Inside each wheel of a welding roller set, two 6006 bearings sit against hub shoulders 24 mm apart, and something must keep their inner rings at that same distance when the axle's nut clamps the whole row. The inner rings measure 30 mm inside and 38 mm outside, and the hub around the part is bored to 49 mm. From each side a sleeve of 29.98 mm diameter passes through the bearing and reaches 5 mm beyond it; these sleeves are to carry the part when the 25 mm axle is drawn, so that the wheel can be moved in one piece. Yearly need: 4,000.

The length matters most here. At 24 mm the spacer equals the distance between the hub's shoulders, so the axle nut clamps the inner rings without forcing them sideways against the outer ones. A short spacer would let the nut squeeze the bearings.

Its outside is 36 mm, less than the inner rings' 38 mm, so it touches only the parts that stand still and keeps clear of seals and hub.

The bore is 30.3 mm. It slides over the ends of both sleeves with 0.3 mm of play and hangs on them when the axle is out. Without that support it would drop inside the hub and block the axle's way back.

The wall of 2.85 mm gives a section of 297 mm², so every 10 kN of clamping adds only 34 MPa. Plain S235 is enough. The ring is bored and parted from tube, which leaves little to remove, and then faced to length. Blackening protects it without adding thickness that counts.

The part in FreeCAD (millimetres):

```python
"""Inner spacer."""

import FreeCAD as App
import Part
from FreeCAD import Vector

WHEEL_W = 50
BEARING_BORE = 30
BEARING_W = 13
SPACER_D = 36
SPACER_BORE = BEARING_BORE + 0.3
INNER_SPACER_L = WHEEL_W - 2 * BEARING_W

bore = SPACER_BORE
d = SPACER_D
length = INNER_SPACER_L

piece = Part.makeCylinder(d / 2, length)
piece = piece.cut(Part.makeCylinder(bore / 2, length + 2, Vector(0, 0, -1)))

result = piece
Part.show(result)
```
